On the 2 mm shaft of a small 3 V motor, this gear drives the first wheel of a toy's gear train at 3.6 to 1. The wheel has 36 teeth of module 0.5, shifted by −0.3 module, on a centre 11.5 mm away; its 2.3 mm face starts at z = 0, and the shaft ends at z = 7.5. Another wheel on that same far centre, 18.7 mm across, turns from z = 5.4 upward. The shaft's knurl is 2.15 mm over its crests. The motor is fitted with the gear already on it, through a 6.1 mm hole, and stalls at 4.1 mN m. Yearly need: 20,000.

The ratio gives 36/3.6 = 10 teeth. So few would be badly undercut, so I shift the profile by +0.3 module, which matches the wheel's −0.3 and keeps the 11.5 mm centres. The full tips would then be 6.3 mm across and would not pass the hole. I top them to 5.9 mm, and the contact ratio is still about 1.2.

The upper wheel passes 11.5 − 9.35 = 2.15 mm from the shaft's centre. So the teeth stop at 4 mm, and from there a plain hub 3.7 mm across runs to the shaft's end with 0.3 mm to spare. That hub gives the press fit its length. The bore is 1.95 mm, and the knurl bites into it.

Stalled, the teeth carry 4.1/2.5 = 1.6 N, which is little for acetal. It runs quietly and moulds well at this size. Teeth and hub lie in one mould half, so no parting line crosses a flank.

The model, in OpenSCAD:

```openscad
// Pinion. It is pressed on at the bench, against an anvil under the shaft's tail, until its hub is flush with the shaft's end.

$fn = 96;
eps = 0.01;

DRAFT = 0.6;
LEAD_IN = 0.3;
DECK = [28.7, 30.3];            // the wall between motor and gears
MODULE = 0.5;
SHIFT = 0.3;
BACKLASH = 0.1;
PINION_Z = 10;
GEAR_BASE = 30.7;
PINION_FACE = 4;
PINION_BORE = 1.95;
PINION_HUB_D = 3.7;
PINION_TIP_D = 5.9;             // topped, so that the motor goes through the deck with its pinion on
MOTOR_SHAFT_L = 9.5;
FLANK_STEPS = 12;

length = DECK[0] + MOTOR_SHAFT_L - GEAR_BASE;

function slope(height, angle = DRAFT) = height * tan(angle);

function at(r, angle) = r * [cos(angle), sin(angle)];

function involute(angle) = tan(angle) * 180 / PI - angle;

// The centre of the circle through three points.
function arc_centre(a, b, c) =
    let (u = b - a, v = c - a)
    a + [v.y * (u * u) - u.y * (v * v), u.x * (v * v) - v.x * (u * u)] / (2 * cross(u, v));

// Points on the arc from a through b to c, less than half a turn.
function arc(a, b, c, steps = FLANK_STEPS) =
    let (o = arc_centre(a, b, c), p = a - o, q = c - o, sweep = atan2(cross(p, q), p * q))
    [for (i = [0:steps])
        let (t = sweep * i / steps)
        o + [p.x * cos(t) - p.y * sin(t), p.x * sin(t) + p.y * cos(t)]];

// A round post or pin on the z axis, d across at z[0] and narrowing toward z[1]; it sinks eps into what it stands on.
module post(d, z, angle = DRAFT) {
    translate([0, 0, z[0] - eps])
        cylinder(h = z[1] - z[0] + eps, r1 = d / 2 + slope(eps, angle), r2 = d / 2 - slope(z[1] - z[0], angle));
}

// A round bore with a lead-in at z[0].
module bore(d, z) {
    rotate_extrude()
        polygon([
            [0, z[0] - eps],
            [d / 2 + LEAD_IN + eps, z[0] - eps],
            [d / 2, z[0] + LEAD_IN],
            [d / 2, z[1] + eps],
            [0, z[1] + eps]
        ]);
}

// An involute spur gear's outline, 20 degrees, with a tooth on +x.
module teeth(count, shift) {
    alpha = 20;
    pitch_r = MODULE * count / 2;
    base = pitch_r * cos(alpha);
    tip = pitch_r + MODULE * (1 + shift);
    root = pitch_r - MODULE * (1.25 - shift);
    thick = MODULE * (PI / 2 + 2 * shift * tan(alpha)) - BACKLASH / 2;

    function half_angle(r) =
        thick / (2 * pitch_r) * 180 / PI + involute(alpha) - involute(acos(min(base / r, 1)));

    foot = half_angle(base);
    middle = (base + tip) / 2;
    flank = arc(at(base, -foot), at(middle, -half_angle(middle)), at(tip, -half_angle(tip)));
    tooth = concat(
        [at(root, -foot)],
        flank,
        [for (i = [len(flank) - 1:-1:0]) [flank[i].x, -flank[i].y]],
        [at(root, foot)]
    );

    polygon([
        for (k = [0:count - 1], p = tooth)
            let (a = k * 360 / count)
            [p.x * cos(a) - p.y * sin(a), p.x * sin(a) + p.y * cos(a)]
    ]);
}

difference() {
    union() {
        linear_extrude(height = PINION_FACE)
            intersection() {
                teeth(PINION_Z, SHIFT);
                circle(d = PINION_TIP_D);
            }
        post(PINION_HUB_D, [PINION_FACE, length]);
    }
    bore(PINION_BORE, [0, length]);
}
```
